- A soft stop for the swinging leg lever of a weight bench.
- It goes on the open end of a steel tube, 25.4 mm outside with a 2 mm wall, behind the lever's leg. A steel washer, 24 mm across and 2.5 mm thick, lies on the tube's end.
- It meets a flat painted steel face about 3 degrees off square.
- Tube end and stop share 64 mm between the leg and that face; the tube is cut to suit.
- At rest the loaded lever leans on it with about 330 N. In use it is set down gently, many times a session.
- It must stay on without tools or glue.
- 20,000 a year.

Rubber is the natural choice for repeated soft knocks against paint, and a ferrule shape lets it hold itself. It is moulded in natural rubber.

The skirt covers 16 mm of tube. Its bore is 24.6 mm, 0.8 mm under the tube, so it stays on by stretch; the mouth opens to 26 mm to start it. The bore runs on 2.5 mm past the tube's end for the washer, which keeps the thin tube from cutting through the floor.

Ahead of the washer are 20 mm of solid rubber, 32 mm across. The rim is rounded by 4 mm, because the tilted face touches there first. On the 24 mm flat that remains, 330 N is 0.7 MPa.

The outside tapers slightly toward the skirt's end, to leave the mould.

The part in CadQuery (millimetres):

```python
"""Bumper. A rubber ferrule on the post's tail. A steel washer in its floor keeps the tube from cutting through."""

import cadquery as cq

POST = (25.4, 2)  # takes standard 1 in weight plates
WASHER = {8: (8.4, 16, 1.6), 10: (10.5, 20, 2), 12: (13, 24, 2.5)}  # ISO 7089: bore, outside, thickness
BUMPER_D, BUMPER_T, BUMPER_EDGE, BUMPER_SKIRT, BUMPER_BORE = 32, 20, 4, 16, 24.6  # on the tail of the plate post

r, washer = BUMPER_D / 2, WASHER[12][2]

result = (
    cq.Workplane("XZ")
    .polyline([
        (0, washer),
        (BUMPER_BORE / 2, washer),
        (BUMPER_BORE / 2, 2 - BUMPER_SKIRT),
        (POST[0] / 2 + 0.3, -BUMPER_SKIRT),
        (r - 0.5, -BUMPER_SKIRT),
        (r, washer + BUMPER_T),
        (0, washer + BUMPER_T),
    ])
    .close()
    .revolve(360, (0, 0, 0), (0, 1, 0))
    .faces(">Z")
    .edges()
    .fillet(BUMPER_EDGE)
)
```
